This is the shaft on which a toy robot's arm swings. Distances count inward from the outer face of the body's shoulder wall.

- The wall is 2.4 mm thick, with a 12.25 bore that is split, so the shaft is laid in.
- Outside, the arm's hollow pod closes round the shaft in two halves. Its wall lies from -0.4 to -2.2, with a 10.2 x 10.1 square opening. Ribs inside it begin at -4.2.
- A crank, 4.5 to 7.0, turns freely on the shaft; its bore is 8.2.
- A coupling, 7.0 to 10.0, must turn with the shaft yet slide 0.4. Its hole is 4.8 across flats, and 8.2 round for 2 mm, then 6.2.
- A spring, 6.6 inside and 8 outside, is held between 10.0 and 17.0 and pushes with up to 11 N.
- A child forcing the arm loads the shaft with up to 0.15 N m.
- A cover passes 8.6 in front of the axis.

The arm must not pull out. Yearly need: 200,000.

The stub turns in the wall, and crank and coupling slip on it, so I choose acetal, moulded with the parting line along the axis.

From outside in: a flange, 14 x 15.2 mm, lies inside the pod and cannot pass its square opening. A 10 mm square carries the torque. A 12.0 mm journal runs in the wall, and a 16.6 mm disc behind the wall keeps the arm from pulling out. The disc also backs the crank, and clears the cover by 0.3 mm.

The crank runs on an 8 mm step. Beyond it, flats 4.6 mm apart drive the coupling. They are cut on the 8 mm step as well as on the 6 mm shaft, because wider flats carry the torque with less force, and so with less friction against sliding.

A washer-head screw in the end holds the spring. A side core hollows the thick outer end to walls of about 2 to 3 mm; another makes the screw's pilot. The first core's 2.4 mm tip reaches 1.7 mm in under the flats and leaves 1.1 mm there. That is enough: even a plain tube of 4.6 and 2.4 mm would see only about 8.5 MPa of shear at 0.15 N m, which is little for acetal.

The part in build123d (millimetres):

```python
"""Shoulder stub. Drawn with u outward along the shoulder's axis, counted from the arm's hinge: the outer face of the shoulder wall lies at u = -14, and inward is toward -u. Its journal turns in the torso's wall, and the disc behind the wall holds the arm on."""

import math
from build123d import *

THRU = -1
DRAFT = 1.5
PIN_DRAFT = 0.7
LEAST_DRAFT = 0.55
PILOT_D = 1.85
CRANK_DISC_R = 8.3
CRANK_DISC = (-18.5, -21)
STUB_KEY_D, COUPLING_KEY = 8, 2  # the stub is wider where the crank turns on it and the coupling slides on its flats
STUB_D, STUB_FLATS, STUB_JOURNAL_D, STUB_SQUARE, STUB_FLANGE, STUB_END = 6, 4.6, 12, 10, (-11.4, -10), -31
SHOULDER_FACE, SHOULDER_WALL = -14.0, 2.4
POD_BASE = -13.6


def tan(degrees):
    return math.tan(math.radians(degrees))


def rect(u0, u1, v0, v1, radius=0):
    return [(u0, v0, radius), (u1, v0, radius), (u1, v1, radius), (u0, v1, radius)]


def contour(outline, w=0.0, inset=0.0):
    """The outline as a wire at height w, moved inward by inset."""
    if sum(a[0] * b[1] - b[0] * a[1] for a, b in zip(outline, outline[1:] + outline[:1])) < 0:
        outline = outline[::-1]
    count, given = len(outline), [Vector(p[0], p[1], w) for p in outline]
    marks = [p[2] if len(p) > 2 else 0 for p in outline]
    ways = [(given[(k + 1) % count] - given[k]).normalized() for k in range(count)]
    points = [p + Vector(0, 0, 1).cross(ways[k - 1] + ways[k]) * (inset / (1 + ways[k - 1].dot(ways[k]))) for k, p in enumerate(given)]
    turns = [math.atan2(ways[k - 1].cross(ways[k]).Z, ways[k - 1].dot(ways[k])) for k in range(count)]
    legs = [max(r - math.copysign(1, t) * inset, 0.2) * math.tan(abs(t) / 2) if r > 0 else 0 for r, t in zip(marks, turns)]
    fits = [min(1, ((points[(k + 1) % count] - points[k]).length - 0.05) / (legs[k] + legs[(k + 1) % count] or 1e-9)) for k in range(count)]
    legs = [leg * min(fits[k - 1], fits[k]) for k, leg in enumerate(legs)]
    first = next(k for k in range(count) if marks[k] != THRU)
    edges, run = [], [points[first] + ways[first] * legs[first]]
    for k in [(first + step) % count for step in range(1, count + 1)]:
        run.append(points[k] - ways[k - 1] * legs[k])
        if marks[k] != THRU:
            edges.append(Edge.make_line(*run) if len(run) == 2 else Edge.make_spline(run))
            if legs[k]:
                edges.append(Edge.make_tangent_arc(run[-1], ways[k - 1], points[k] + ways[k] * legs[k]))
            run = [points[k] + ways[k] * legs[k]]
    return Wire(edges)


def pad(outline, *levels, smooth=False):
    """A solid through levels (w, inset) of one outline."""
    return Solid.make_loft([contour(outline, w, inset) for w, inset in levels], ruled=not smooth)


def slab(outline, w0, w1, draft=DRAFT, inset=0.0):
    """A prism that has its outline at w0 and narrows toward w1; a negative draft widens it."""
    if not draft:
        return Solid.extrude(Face(contour(outline, w0, inset)), (0, 0, w1 - w0))
    return pad(outline, (w0, inset), (w1, inset + abs(w1 - w0) * tan(draft)))


def turned(profile, at=(0, 0)):
    """A profile of (radius, w) turned about the w axis through at."""
    return Pos(*at) * Solid.revolve(Plane.XZ * Face(contour(profile)), 360, Axis.Z).rotate(Axis.Z, 53)


def spindle(profile, v=0.0):
    """A profile of (radius, u) turned about a line that lies in the seam."""
    return Plane((0, v, 0), x_dir=(0, 1, 0), z_dir=(1, 0, 0)) * turned(profile).rotate(Axis.Z, -53)


def bar(start, end, d):
    """A round bar or bore between two points; one that lies in the seam has its own seam there too."""
    way = Vector(end) - Vector(start)
    side = way.cross(Vector(0, 0, 1))
    return Solid.make_cylinder(d / 2, way.length, Plane(start, x_dir=side if side.length else (1, 0, 0), z_dir=way))


def stub_cores():
    """The hollow from the pod's end, and the pilot from the other."""
    mouth, floor = STUB_FLANGE[1] + 0.5, CRANK_DISC[0] + 2.2
    return [spindle([(0, mouth), (3.15, mouth), (3, floor, 0.8), (1.3, floor - 0.6), (1.2, CRANK_DISC[1] - 1.5), (0, CRANK_DISC[1] - 1.5)]), bar((STUB_END - 0.5, 0, 0), (STUB_END + 7, 0, 0), PILOT_D)]


cored = True

wall, journal, shaft = SHOULDER_FACE - SHOULDER_WALL - 0.2, STUB_JOURNAL_D / 2, STUB_D / 2
key, step = STUB_KEY_D / 2, CRANK_DISC[1] - COUPLING_KEY + 0.2
with BuildPart() as stub:
    add(spindle([(0, STUB_END), (shaft - 0.3, STUB_END), (shaft, STUB_END + 0.3), (shaft, step), (key - 0.3, step + 0.02), (key, step + 0.3), (key, CRANK_DISC[0]),
                 (CRANK_DISC_R, CRANK_DISC[0] + 0.08), (CRANK_DISC_R, wall - 0.04), (journal, wall), (journal, POD_BASE - 0.1), (0, POD_BASE + 0.3)]))
    for way in (1, -1):
        add(slab(rect(POD_BASE - 0.2, STUB_FLANGE[0] + 0.5, -STUB_SQUARE / 2, STUB_SQUARE / 2), 0, way * STUB_SQUARE / 2, PIN_DRAFT))
        add(slab(rect(*STUB_FLANGE, -7, 7, 0.4), 0, way * 7.6, LEAST_DRAFT))
        add(slab(rect(STUB_END - 1, CRANK_DISC[1] + 0.2, -key - 1, key + 1), way * STUB_FLATS / 2, way * (key + 1), -DRAFT), mode=Mode.SUBTRACT)
    if cored:
        add(stub_cores(), mode=Mode.SUBTRACT)

result = stub.part
```
